Inside a cabinet door, a handle's pinion drives two toothed rods, one on each side of it. One small part must keep the rods in mesh and also hold the handle's dish to the door. Heights are from the door's inner face, widths from the pinion's axis.

- Rods: 6 mm thick, from 9.5 to 15.5 mm high, their plain backs at 14.4 mm on both sides. They slide 15.7 mm lengthwise.
- The teeth engage by 2 mm and push each rod outward with up to 1.2 kN × tan 20° = 437 N.
- Dish: two bosses with M4 threads, 16 mm above and below the axis, ending 16.1 mm high. The door's cut-out for it reaches 11 mm to each side.
- Free width: 18.5 mm on one side. On the other, the door seal's soft bulb begins at 15.2 mm and its hard clip at 17.7 mm.
- Rain and dust get in; nobody greases the rods.
- We need 500 a year.

Both jobs fall to one channel set over the rods like a saddle. Its web is screwed to the dish's bosses and its legs stand on the door, so the sheet of the door lies between legs and dish. The legs are 16.3 mm high inside, 0.2 mm more than the bosses; the screws bend the web down on to the bosses, and it clamps the dish even if it takes a slight set. With legs only as high as the bosses, 16.1 mm, the screws would tighten the web on the bosses alone, and legs 0.1 mm short would leave the dish loose by as much.

The legs are 29.4 mm apart inside. Each rod's back then stands 0.3 mm off its leg, and about 0.4 mm once the screws have bent the web, little against the 2 mm by which the teeth engage. As drawn, though, the rod's square upper edge meets the fold's inner radius of 1.2 mm after only 0.23 mm, and rubs there. The rods need a 0.5 mm chamfer along that edge, so that their backs bear flat on the legs. The web lies about 0.7 mm above the rods and keeps them from lifting out.

A rod pushes its leg 3.8 mm below the web. 437 N there is 1.7 N·m; across 44 mm of 1.2 mm sheet it makes about 160 MPa, which stainless 304 carries. As the web bends down, it spreads each leg by about 0.1 mm at the rods and 0.3 mm at the foot. One leg then presses about 1 mm into the seal's bulb; a spray test must show that it still seals.

The length of 44 mm leaves 6 mm beyond each screw. The part stays uncoated, as the rods would scrape paint off, and 304 needs none in the wet. It is laser-cut, folded twice and tumbled.

CAD program (FreeCAD, mm):

```python
"""Rack cover. Keeps the racks in mesh and clamps the dish to the door.

x is from the pinion's axis, z along the rods; y is from the door's outer face, so its inner face is at y = T.
"""

import FreeCAD as App
import Part
from FreeCAD import Vector

CLEARANCE = {3: 3.4, 4: 4.5, 4.2: 4.5, 4.8: 5.2, 5: 5.5, 6: 6.6, 10: 11, 12: 13.5}
T = 1.5
LOCK_SCREWS = 32
RACK_COVER_ZS, RACK_COVER_L = [-LOCK_SCREWS / 2, LOCK_SCREWS / 2], LOCK_SCREWS + 12
ROD_Y = 11
ROD_T = 6
RACK_BACK = 14.4
RACK_COVER_T = 1.2
PLAY = 0.3
BOSS_Y = ROD_Y + ROD_T + 2 * PLAY  # the rack cover lies here once it is screwed down
SQUEEZE = 0.2  # the legs are higher than the bosses by this, so the screws bend the web and clamp the door's sheet


def rounded_block(x, y, length, r):
    """Block from T up to y, its two long upper edges rounded to r."""
    block = Part.makeBox(2 * x, y - T, length, Vector(-x, T, -length / 2))
    edges = [e for e in block.Edges
             if abs(e.CenterOfMass.x) > x - 0.001 and e.CenterOfMass.y > y - 0.001]
    return block.makeFillet(r, edges)


length = RACK_COVER_L
screw_zs = RACK_COVER_ZS

x, y = RACK_BACK + PLAY + RACK_COVER_T, BOSS_Y + SQUEEZE + RACK_COVER_T
outside = rounded_block(x, y, length, 2 * RACK_COVER_T)
inside = rounded_block(x - RACK_COVER_T, y - RACK_COVER_T, length, RACK_COVER_T)
saddle = outside.cut(inside)
for z in screw_zs:
    saddle = saddle.cut(Part.makeCylinder(CLEARANCE[4] / 2, RACK_COVER_T, Vector(0, y, z), Vector(0, -1, 0)))

result = saddle
Part.show(result)
```
